The tiller of a warehouse stacker stands on a 10 mm steel deck plate. Two posts carry the plate near its middle; at the front it needs a support on each side, on the back of a 6 mm steel bulkhead. This is that support.

- The plate's underside is the datum height. Its front edge stops 1 mm behind the bulkhead. One M8 x 20 countersunk screw comes down through the plate, 15 mm behind the bulkhead, and must find its thread here.
- A 300 N pull at the tiller's head puts 0.5 kN on each support, up or down.
- Electric panels hang on the bulkhead, with their tops 16 mm below the datum. They are lifted out past the support after being drawn back 35 mm.
- Dry, indoors. 600 a year.

A small shelf welded to the bulkhead is enough, so I saw it from S235 flat bar: 60 wide, 30 deep and 8 thick. The depth puts the screw in the middle, 15 mm from the bulkhead, and leaves 5 mm for the panels to pass. The thickness leaves 8 mm over their tops.

The screw reaches 10 mm below the plate, so an M8 thread right through the 8 mm bar gets a full diameter of engagement and needs no loose nut under the deck. Bending in the bar beside the weld is 500 N x 15 mm over a section of 60 x 8² / 6 = 640 mm³, about 12 MPa. The weld must stay off the top face, where a fillet would hold the plate up: it runs along the underside and up both ends, with a 3 mm throat, and stops below the top. The underside run alone, at 60 x 3² / 6 = 90 mm³, would see about 83 MPa, against a yield of 235 MPa; the end runs keep its root from opening when the plate presses down. Its 4.2 mm leg still clears the panels' tops by nearly 4 mm. The 60 mm width is there for weld length and to keep the shelf from twisting. One hole, drilled and tapped in a jig, is the only machining.

CAD program (CadQuery, mm):

```python
"""Deck ledge."""

import cadquery as cq

DECK_LEDGE = (60, 30, 8)

result = (
    cq.Workplane("XY")
    .box(*DECK_LEDGE, centered=(True, True, False))
    .translate((0, 0, -DECK_LEDGE[2]))
    .faces(">Z")
    .workplane(origin=(0, 0, 0))
    .hole(8)
)
```
